- Turning half of a robot joint: a servo drives it, and it carries the next link. One part serves two joints.
- Datum: joint axis, Z 0 at the running gap, Z toward the link.
- Bearings: 35 mm bore, 7 mm wide, inner races 38.8 mm outside, at Z −0.5 to −7.5 and −9 to −16. An M35 × 0.75 nut, 3.2 mm thick, preloads them from below.
- Servo: solid 8 mm shaft, 25 serrations, ending at Z −28.5; case top at Z −34.5.
- A 3.7 mm lead rises beside the servo, at about 90° when the joint is at mid-travel, and must leave along the axis, through ±165°.
- Links: bore of 68.3 mm or more, seat at Z 9.5, 38.3 mm centring hole. Keys at 0°, 90°, 180° and 270° reach in to radius 32.2; they are 6.6 mm wide, but 9.6 at 90°.
- One link has eight radial M3 screws at Z 5.7, 30° and 60° past each key; the other has eight axial ones on 49 mm, the first at 22.5°.
- A 4 mm stop dowel at 315° on 59 mm points down to Z −2.5.
- Peak torque 11.8 N m; 4,000 a year.

The solid shaft blocks the axis, so the lead has to get round it inside the hub. I make the inner end a crank: a splined web 5.5 mm thick, an offset pin, then a second web with a 16 mm eye. The lead enters through the 8.5 mm gap between the webs and leaves through a 28 mm passage. Edges it can touch have 0.8 mm chamfers. From about 135° of turn the pin pushes the lead aside.

The pin is 12 mm, with R2.5 roots. Peak torque twists it to 16 × 11.8 / (π × 0.012³) = 35 MPa, low for 6061-T6. The hub is turned from bar, then about the pin, broached, milled and black anodised.

The journal is 34.98 mm, so the inner races slide and the nut can set the preload against a 38.8 mm shoulder. The web ends 1 mm short of the servo's case.

The 68 mm flange has four notches, one of them wider so that a link fits one way only. It carries both screw patterns and a press hole for the dowel.

The model, in build123d:

```python
"""Large hub."""

import math
from collections import namedtuple
from build123d import *

DRAFT = 0.6
LEAN = math.tan(math.radians(DRAFT))
Thread = namedtuple("Thread", "head key clear pitch")
METRIC = {2.5: Thread(4.5, 2, 2.9, 0.45), 3: Thread(5.5, 2.5, 3.4, 0.5), 4: Thread(7, 3, 4.5, 0.7), 5: Thread(8.5, 4, 5.5, 0.8)}
Nut = namedtuple("Nut", "thread nose outside flats")
NUT_M35, NUT_M30 = Nut(35, 37.6, 40.5, 38), Nut(30, 32.2, 35, 33)
Crank = namedtuple("Crank", "pin web eye")  # diameter of the pin, thickness of both webs, and the lead's hole in the inner web
Size = namedtuple("Size", "name radius bore race outside width land nut window flange passage screw crank ring_circle face_circle radials")
LARGE = Size("large", 38, 35, 38.8, 47, 7, 1.5, NUT_M35, 43.8, 68, 28, 3, Crank(12, 5.5, 16), 59, 49, (30, 60, 120, 150, 210, 240, 300, 330))
SMALL = Size("small", 29, 30, 32.4, 37, 4, 2.5, NUT_M30, 36.2, 50, 24, 2.5, Crank(8.5, 4, 15), 45, 0, (45, 135, 225, 300))  # a smaller joint, not drawn here
BEARING_TOP = -0.5
JOURNAL_PLAY = 0.02
RELIEF_WIDTH, RELIEF_DEPTH, RELIEF_UNDER = 1.2, 0.5, 0.7  # the thread's relief reaches under the bearing, so that the nut never runs out of thread
HUB_BACK, HUB_FACE, HUB_OVERHANG = 2, 9.5, 3.5
PILOT_D, PILOT_HEIGHT, MOUTH_D, MOUTH_FLOOR = 38, 1.5, 33, 4
NOTCH_DEPTH, NOTCH_CORNER, NOTCHES = 3.5, 2.2, {0: 7, 90: 10, 180: 7, 270: 7}  # angle: width; the wide one clocks the next link
CRANK_HEIGHT, CRANK_FILLET, CRANK_INSET, EYE_INSET = 8.5, 2.5, 0.2, 0.3  # the lead passes between the webs
LEAD_CHAMFER, EYE_ARC, RIM_ARC, LEAD_RUN_OUT = 0.8, 180, 280, 0.5  # on each edge that the lead can touch
BACK_CUTTER, BACK_CUTTER_PAST = 10, 0.2  # the 45 degree cutter for the chamfers between the webs
FACE_SCREWS = 8
RADIAL_AT = 5.7
RADIAL_TAP = 5.5
DRILL_PAST = 1.5
FLANGE_PLAY = 0.03
EndStop = namedtuple("EndStop", "pin circle angle")
END_STOPS = {LARGE: EndStop(4, LARGE.ring_circle, 315), SMALL: EndStop(3, 44, 330)}
DOWEL_GRIP = 0.02
DOWEL_LEAD_IN = 0.3
SHAFT_D = 8
SPLINE_TEETH = 25
SPLINE_ROOT = 7.2
SPLINE_LEAD_IN = 0.5


def seat(size):
    """Levels in a joint are measured from its running gap. The inner end of the bearings:"""
    return BEARING_TOP - 2 * size.width - size.land


def crank_end(size):
    return seat(size) - HUB_OVERHANG - CRANK_HEIGHT - size.crank.web


def polar(d, angles):
    return [(d / 2 * math.cos(math.radians(a)), d / 2 * math.sin(math.radians(a))) for a in angles]


def spaced(count):
    return [(k + 0.5) * 360 / count for k in range(count)]


def face_holes(size):
    return polar(size.face_circle, spaced(FACE_SCREWS)) if size.face_circle else []


def stop_holes(size):
    return polar(END_STOPS[size].circle, [END_STOPS[size].angle]) if size in END_STOPS else []


def serrations(grip=0.0):
    """Corners of the spline's outline, with a land on each crest and in each root."""
    flanks = ((SPLINE_ROOT, -0.39), (SHAFT_D, -0.11), (SHAFT_D, 0.11), (SPLINE_ROOT, 0.39))
    return [p for k in range(SPLINE_TEETH) for d, share in flanks for p in polar(d + grip, [90 + (k + share) * 360 / SPLINE_TEETH])]


def pin(d, z0, z1, at=(0, 0), lean=LEAN):
    """A round of diameter d at z0 that widens toward z1."""
    plane, height = Plane((*at, z0), x_dir=(0.6, 0.8, 0), z_dir=(0, 0, z1 - z0)), abs(z1 - z0)
    return Solid.make_cone(d / 2, d / 2 + lean * height, height, plane) if lean else Solid.make_cylinder(d / 2, height, plane)


def rod(d, z0, z1, at=(0, 0)):
    return pin(d, z0, z1, at, 0)


def radial(radius, angle):
    """A place on the axis of a radial screw; Z points outward."""
    return Rot(0, 0, angle) * Pos(radius, 0, RADIAL_AT) * Rot(0, 90, 0)


def tapped(d, depth):
    """A blind thread down from z = 0, over its deeper core hole."""
    return rod(d, 1, -depth) + rod(d - METRIC[d].pitch, 0, -depth - DRILL_PAST)


def hub_journal(size):
    """(radius, z) from the crank's end, over the nut's thread and the journal, to the back of the flange."""
    root, journal, end, neck = size.bore / 2 - RELIEF_DEPTH, (size.bore - JOURNAL_PLAY) / 2, crank_end(size), seat(size) - HUB_OVERHANG
    return [(root - 0.5, end), (root, end + 0.5), (root, neck), (journal, neck + RELIEF_DEPTH), (journal, BEARING_TOP), (size.race / 2, BEARING_TOP), (size.race / 2, HUB_BACK)]


def hub_flange(size):
    """(radius, z) from the back of the flange to the pilot."""
    flange, pilot, end = (size.flange - FLANGE_PLAY) / 2, PILOT_D / 2, HUB_FACE + PILOT_HEIGHT
    return [(flange - 0.3, HUB_BACK), (flange, HUB_BACK + 0.3), (flange, HUB_FACE - 0.5), (flange - 0.5, HUB_FACE), (pilot, HUB_FACE), (pilot, end - 0.4), (pilot - 0.4, end)]


def hub_inside(size):
    """(radius, z) of the lead's passage, from its wide mouth to the inner web."""
    mouth, passage, end = MOUTH_D / 2, size.passage / 2, HUB_FACE + PILOT_HEIGHT
    return [(mouth + 0.6, end), (mouth, end - 0.6), (mouth, MOUTH_FLOOR), (passage + 1.5, MOUTH_FLOOR), (passage, MOUTH_FLOOR - 1.5),
            (passage, seat(size) - HUB_OVERHANG + size.crank.web)]


def crank_pin(size):
    """The pin stands as far out as the nut lets it, and opposite the lead at the middle of the travel."""
    return 0, size.crank.pin / 2 + CRANK_INSET + RELIEF_DEPTH - size.bore / 2


def crank_eye(size):
    return 0, (size.passage - size.crank.eye) / 2 - EYE_INSET


def lead_chamfers(size):
    """On both ends of the eye and on the outer web's rim. Those that stop short run out as their cutters leave them."""
    neck, eye, rim, c = seat(size) - HUB_OVERHANG, size.crank.eye / 2, size.bore / 2 - RELIEF_DEPTH, LEAD_CHAMFER
    floor, top, past, at = neck - CRANK_HEIGHT, neck + size.crank.web, BACK_CUTTER_PAST, Pos(*crank_eye(size))

    def edge(r, z, way, middle, arc):
        section = Face(Wire.make_polygon([(r - way * past, 0, z + past), (r + way * (c + past), 0, z + past), (r - way * past, 0, z - c - past)]))
        return Rot(0, 0, middle - arc / 2) * Solid.revolve(section, arc, Axis.Z)

    return [at * pin(2 * (eye - past), neck + c + past, neck - past, lean=1), at * edge(eye, top, 1, 270, EYE_ARC), edge(rim, floor, -1, 90, RIM_ARC),
            *[at * pin(0.1, top - c - LEAD_RUN_OUT + 0.08, top + 0.1, p, 1) for p in polar(2 * (eye - LEAD_RUN_OUT), (270 - EYE_ARC / 2, 270 + EYE_ARC / 2))],
            *[pin(BACK_CUTTER - 0.06, floor + past, floor - 2 * c, p, -1) for p in polar(2 * (rim - c - past) + BACK_CUTTER, (90 - RIM_ARC / 2, 90 + RIM_ARC / 2))]]


size = LARGE

neck = seat(size) - HUB_OVERHANG
with BuildPart() as part:
    with BuildSketch(Plane.XZ):
        Polygon((0, crank_end(size)), *hub_journal(size), *hub_flange(size), *hub_inside(size), (0, hub_inside(size)[-1][1]), align=None)
        with Locations((size.bore / 2, seat(size) + RELIEF_UNDER)):
            Rectangle(2 * RELIEF_DEPTH, RELIEF_WIDTH, align=(Align.CENTER, Align.MAX), mode=Mode.SUBTRACT)
    revolve(axis=Axis.Z)
    with BuildSketch(Plane.XZ.offset(-crank_pin(size)[1])):
        with Locations((size.crank.pin / 2, neck)):
            RectangleRounded(size.bore, CRANK_HEIGHT, CRANK_FILLET, align=(Align.MIN, Align.MAX))
    revolve(axis=Axis((*crank_pin(size), 0), (0, 0, 1)), mode=Mode.SUBTRACT)
    add(rod(size.crank.eye, neck - CRANK_FILLET, neck + size.crank.web, crank_eye(size)), mode=Mode.SUBTRACT)
    for cutter in lead_chamfers(size):
        add(cutter, mode=Mode.SUBTRACT)
    with BuildSketch(Plane.XY.offset(crank_end(size))):
        Polygon(*serrations(), align=None)
    extrude(amount=size.crank.web + CRANK_FILLET, mode=Mode.SUBTRACT)
    add(pin(SPLINE_ROOT + 2 * SPLINE_LEAD_IN, crank_end(size), crank_end(size) + 1, lean=-1), mode=Mode.SUBTRACT)
    with BuildSketch():
        for angle, width in NOTCHES.items():
            with Locations(Rot(0, 0, angle) * Pos(size.flange / 2, 0)):
                RectangleRounded(2 * NOTCH_DEPTH, width, NOTCH_CORNER)
        for p in face_holes(size):
            with Locations(p):
                Circle(size.screw / 2)
    extrude(amount=HUB_FACE, mode=Mode.SUBTRACT)
    for angle in size.radials:
        add(radial(size.flange / 2, angle) * tapped(size.screw, RADIAL_TAP), mode=Mode.SUBTRACT)
    for p in stop_holes(size):
        bore = END_STOPS[size].pin - DOWEL_GRIP
        add(rod(bore, HUB_BACK, HUB_FACE, p) + pin(bore, HUB_FACE - DOWEL_LEAD_IN, HUB_FACE, p, 1), mode=Mode.SUBTRACT)

result = part.part
```
